This part closes a three-pole, 240 V, 30 A knife switch and carries its fuse gear. Measure x from the middle pole, y up from the shaft axis and z forward from the mounting face. Poles are at x = -44.5, 0 and 44.5.

- The base's rim is at z 42, within x -80 to 61 and y -65 to 71.
- A 12 mm shaft at x -22.25 needs a bearing; the crank on it reaches up to z 17. A 4 mm pin at (39.4, -13.1) ends at z 44 and needs its end held. A spring loads both with up to 220 N sideways.
- On each pole, M4 screws hold copper and fuse clips at y 65, 24 and -21.5, on z 52. A lug's screw twists the copper, 17 wide at its lower end. An M3 screw sits 16 left of the pole at y 53.2, on z 46.
- Contact jaws hang through, 16 left of each pole, y 58 to 66.
- The base offers M4 threads at (-30.5, 53.2) and (14, 53.2), and screws from behind at (-71, -30) and (52, -30), seat z 32.
- A shield 1.6 thick covers the live line terminals. M4 screws hold it at (-72.5, 57.5) and (56.5, 57.5), on z 50.4.
- Blade position must be visible from the front.
- 3,000 a year.

The cover sits over arcing contacts and holds live copper, so it is bakelite, which does not melt. It is compression moulded round brass inserts, because the screws for clips and copper may be undone in service.

The plate is 4 mm thick. Pads rise 6 mm above it to z 52, so a 7 mm insert ends 3 mm short of the mechanism below. Kerbs beside each load terminal take the torque of its lug screw, and low walls stand between the poles at the line end.

The shaft's bearing runs from z 17.3 to 58. That gives about 40 mm of guidance in a plain 12.2 mm bore, which is cored, then drilled and reamed. The 4 mm pin's boss reaches down to z 33 and opens in a 7.5 mm funnel, so the cover finds the pin as it is lowered blind.

Three windows over the blades show their position. Smaller openings pass the hanging jaws.

The part in FreeCAD (millimetres):

```python
"""Switch cover."""

import FreeCAD as App
import Part
from FreeCAD import Vector
from math import cos, radians, sin, tan

M4_FREE = 4.5
DRAFT = 0.6
SLIP = 0.1  # play on each side of a load terminal, and on the diameter of the 4 mm pin
FUSE_PITCH = 44.5
POLES = (-FUSE_PITCH, 0, FUSE_PITCH)
BETWEEN_POLES = (-FUSE_PITCH / 2, FUSE_PITCH / 2)
SHAFT_X = BETWEEN_POLES[0]
BODY_X = (-80, 61)
BODY_Y = (-53, 71)
SKIRT_X = (-69, 50)
SKIRT_Y = -65
SWITCH_RIM = 42
SWITCH_TOP, PAD_TOP = 46, 52
COVER_BOSSES = [(-71, -30), (52, -30)]
BOSS_FOOT = 32
SHIELD_T = 1.6
SHIELD_SCREWS = [(-72.5, 57.5), (56.5, 57.5)]
LINK_SCREW_Y, BARRIER_FOOT = 53.2, 57
COVER_SCREWS = [(p + 14, LINK_SCREW_Y) for p in POLES[:2]]
STEPS = [((-25, -10), -39, (SWITCH_RIM, 34)), ((-20, -10.5), -49, (34, 24))]  # beside each load terminal: x from the pole, upper end, z
CROSS_RIBS, CROSS_RIB_END, POLE_RIBS, RIB_W = (21, 48), 58, (13.5, 17), 1.5
LOAD_RECESS, LINE_RECESS, RECESS_HOLE = ((-17, -10.5), (-40, -22)), ((-8, 11.5), (37, 46)), (8, 41.5)
BLADE_X = -16
WINDOW_W, WINDOW_Y = 11.5, (26.5, 46)
JAW_Y = (58, 66)
CLIP_Y = (65, 24)
STRAP_SCREW_Y = -21.5
LOAD_LUG_Y = -60.5
STRAP_HALF = 6
TERMINAL_HALF = 8.5
TERMINAL_END = -15.5
KERB = 1.4
LUG_L = 11
ANCHOR_ANGLE = -12
ANCHOR = 63
CRANK_Z = (12, 17)
ANCHOR_D = 4
ANCHOR_BOSS_D = 11
ANCHOR_FUNNEL = (33, 36)
ANCHOR_AT = (SHAFT_X + ANCHOR * cos(radians(ANCHOR_ANGLE)), ANCHOR * sin(radians(ANCHOR_ANGLE)))
SHAFT_D = 12
SHAFT_PLAY = 0.2
BUSH_D = 24
BUSH_TOP = 58
INSERT_SIZES = {2: (3.2, 4, 3.3), 2.5: (3.8, 5.5, 4.8), 3: (4.2, 4, 4), 4: (5.5, 7, 6), 5: (6.5, 8.5, 7.5)}  # by thread: diameter, length, depth of the thread
INSERT_BOSS = 2 * INSERT_SIZES[4][0] + 0.2
UPRIGHT, HANGING = 0, 180
INSERTS = [  # thread, mouth, turn
    *[(4, (p, y, PAD_TOP), UPRIGHT) for y in (*CLIP_Y, STRAP_SCREW_Y) for p in POLES],
    *[(4, (*at, PAD_TOP - SHIELD_T), UPRIGHT) for at in SHIELD_SCREWS],
    *[(4, (*at, BOSS_FOOT), HANGING) for at in COVER_BOSSES],
    *[(3, (p + BLADE_X, LINK_SCREW_Y, SWITCH_TOP), UPRIGHT) for p in POLES],
]


def span(half, middle=0):
    return middle - half, middle + half


def moved(limits, by):
    return [limit + by for limit in limits]


def block(x, y, z, draft=0):
    """A rectangular pad or pocket between the given limits, from z[0] to z[1], up or down, narrowing by the draft."""
    a, b, height = abs(x[1] - x[0]) / 2, abs(y[1] - y[0]) / 2, abs(z[1] - z[0])
    inset = height * tan(radians(draft))
    # a wedge narrows along its y axis, which is then turned up or down
    solid = Part.makeWedge(-a, 0, -b, inset - b, inset - a, a, height, b, b - inset, a - inset)
    solid.rotate(Vector(0, 0, 0), Vector(1, 0, 0), 90 if z[1] > z[0] else -90)
    solid.translate(Vector(sum(x) / 2, sum(y) / 2, z[0]))
    return solid


def pocket(x, y, z):
    return block(x, y, z, DRAFT)


def boss(places, d, z, draft=0):
    """Round pads or holes of diameter d at z[0]."""
    height = abs(z[1] - z[0])
    radii = [d / 2, d / 2 - height * tan(radians(draft))]
    if z[1] < z[0]:
        radii.reverse()
    feet = [Vector(x, y, min(z)) for x, y in places]
    if draft:
        return [Part.makeCone(*radii, height, foot) for foot in feet]
    return [Part.makeCylinder(d / 2, height, foot) for foot in feet]


def cored(places, d, z):
    """Moulded holes that open at z[0] and narrow to d at z[1]."""
    return boss(places, d, z[::-1], -DRAFT)


def insert_body(thread):
    """The outside of an insert, with the groove that anchors it."""
    outer, length = INSERT_SIZES[thread][:2]
    parts = []
    for d, z in ((outer, (0, 2.5 - length)), (outer - 0.5, (2.5 - length, 1.3 - length)), (outer, (1.3 - length, -length))):
        parts += boss([(0, 0)], d, z)
    return parts[0].multiFuse(parts[1:])


def insert_bodies():
    """The room that the moulding leaves for its inserts."""
    return [insert_body(thread).rotated(Vector(0, 0, 0), Vector(0, 1, 0), turn).translated(Vector(*at)) for thread, at, turn in INSERTS]


rim, top, (step_x, step_end, _) = SWITCH_RIM, SWITCH_TOP, STEPS[0]
seat = (LOAD_LUG_Y + LUG_L / 2 + 2.5, TERMINAL_END + 0.5)
pads, cuts = [], []

pads.append(block(BODY_X, BODY_Y, (rim, top), DRAFT))
pads.append(block(SKIRT_X, (SKIRT_Y, 0), (rim, top), DRAFT))
for y in CROSS_RIBS:
    pads.append(block((SKIRT_X[0], CROSS_RIB_END), span(RIB_W / 2, y), (top, top + 1)))
for p in POLES:
    pads.append(block(span(TERMINAL_HALF + KERB, p), seat, (top, PAD_TOP + 1), DRAFT))
    cuts.append(block(span(TERMINAL_HALF + SLIP, p), seat, (PAD_TOP, PAD_TOP + 1)))  # its kerbs take the torque of the lug's screw
    pads.append(block(span(STRAP_HALF, p), (TERMINAL_END - 0.5, CLIP_Y[1] + STRAP_HALF), (top, PAD_TOP), DRAFT))
    pads.append(block(span(STRAP_HALF, p), (JAW_Y[0] + 1, BODY_Y[1] - 0.2), (top, PAD_TOP), DRAFT))
    cuts.append(pocket(span(WINDOW_W / 2, p + BLADE_X), WINDOW_Y, (top, rim)))
    cuts.append(pocket(span(5, p + BLADE_X), (JAW_Y[0] - 0.5, JAW_Y[1] + 0.5), (top, rim)))
    cuts.append(pocket(moved(step_x, p), (SKIRT_Y - 1, step_end), (top, rim)))
    cuts.append(block(moved(LOAD_RECESS[0], p), LOAD_RECESS[1], (top - 2, top)))
for p in POLES[:2]:
    for x in moved(POLE_RIBS, p):
        pads.append(block(span(RIB_W / 2, x), (SKIRT_Y + 0.5, CROSS_RIBS[1]), (top, top + 2)))
    cuts.append(block(moved(LINE_RECESS[0], p), LINE_RECESS[1], (top - 1.5, top)))
    cuts += boss([(p + RECESS_HOLE[0], RECESS_HOLE[1])], 5, (top - 2.5, top))
for x in BETWEEN_POLES:
    pads.append(block(span(1.1, x), (BARRIER_FOOT, BODY_Y[1] - 0.1), (top, PAD_TOP + 1), DRAFT))
pads += boss([(SHAFT_X, 0)], BUSH_D, (top, BUSH_TOP), DRAFT)
pads += boss([(SHAFT_X, 0)], 18.5, (rim, CRANK_Z[1] + 0.3), DRAFT)
cuts += boss([(SHAFT_X, 0)], SHAFT_D + SHAFT_PLAY, (CRANK_Z[1], BUSH_TOP))
pads += boss(SHIELD_SCREWS, INSERT_BOSS, (rim, PAD_TOP - SHIELD_T), DRAFT)
cuts += cored(SHIELD_SCREWS, INSERT_SIZES[4][0], (rim, PAD_TOP - SHIELD_T - INSERT_SIZES[4][1]))
cuts += cored(COVER_SCREWS, M4_FREE, (top, rim))
pads += boss(COVER_BOSSES, INSERT_BOSS, (rim, BOSS_FOOT), DRAFT)
pads += boss([ANCHOR_AT], ANCHOR_BOSS_D, (rim, ANCHOR_FUNNEL[0]), DRAFT)  # its funnel finds the anchor pin
cuts += cored([ANCHOR_AT], ANCHOR_D + SLIP, (ANCHOR_FUNNEL[0], rim + 2.3))
cuts += boss([ANCHOR_AT], ANCHOR_BOSS_D - 3.5, ANCHOR_FUNNEL, 30)
cuts += insert_bodies()

cover = pads[0].multiFuse(pads[1:]).removeSplitter()
result = cover.cut(cuts).removeSplitter()
Part.show(result)
```
